In a freezer rack, four boxes stand one above another behind an open front. One removable piece must keep all four in and lift out upward by gloved hand, without tools.

Datum: centre of a 4.5 mm hole in the upper face of the rack's 0.5 mm top; depths run downward.

- A second 4.5 mm hole lies 21 mm to the left.
- Three 0.5 mm shelves have 4.5 mm holes in line below the datum, with upper faces at 39.35, 77.6 and 115.85 mm.
- The floor, at 155.2 mm, has no hole. The lowest box stands on it, 33 mm high.
- Each box can press forward with 1.25 N.
- The front is 6 mm ahead of the holes, and the next rack stands against it. Nothing may swing out past the front.
- Headroom above the top: 9 mm.
- -80 to 121 °C, with frost.
- 3,000 a year.

A wire dropped through the holes bars all four boxes and stays in by its own weight, with no spring or latch to freeze. It is 3 mm stainless 304, which leaves 1.5 mm of play in the holes for frost.

The long leg reaches 148 mm down and ends 7.2 mm above the floor. Its last 31.7 mm hang free below the lowest shelf. A box pressing at the tip gives 1.25 × 31.7 / 2.65 = 15 MPa.

A short leg, 10 mm below the top, enters the second hole and keeps the head from swivelling out. The head between them is the grip and stands 5.7 mm above the top.

The two bends, of 7 mm centre-line radius, act as the stop: their insides land on the hole rims at about 30 degrees from vertical. That seat grips only if friction passes tan 30° = 0.58. The tips are chamfered to find the holes.

The model, in CadQuery:

```python
"""Locking rod. Origin where the long leg enters the top."""

from math import sqrt
import cadquery as cq

ROD_D, ROD_R = 3, 7          # wire, and centre-line radius of its bends
ROD_LONG, ROD_SHORT = 148, 10  # legs, below the top
ROD_SPAN = 21
ROD_HOLE = 4.5
WIRE_CHAMFER = 0.5
ROD_HEAD = ROD_R - sqrt((ROD_R - ROD_D / 2) ** 2 - (ROD_R - ROD_HOLE / 2) ** 2)

path = (
    cq.Workplane("XZ")
    .moveTo(0, -ROD_LONG)
    .lineTo(0, ROD_HEAD - ROD_R)
    .tangentArcPoint((-ROD_R, ROD_HEAD), relative=False)
    .lineTo(-ROD_SPAN + ROD_R, ROD_HEAD)
    .tangentArcPoint((-ROD_SPAN, ROD_HEAD - ROD_R), relative=False)
    .lineTo(-ROD_SPAN, -ROD_SHORT)
)

wire = (
    cq.Workplane("XY", origin=(0, 0, -ROD_LONG))
    .circle(ROD_D / 2)
    .sweep(path)
    .faces("%PLANE")
    .edges()
    .chamfer(WIRE_CHAMFER)
)

result = wire
```
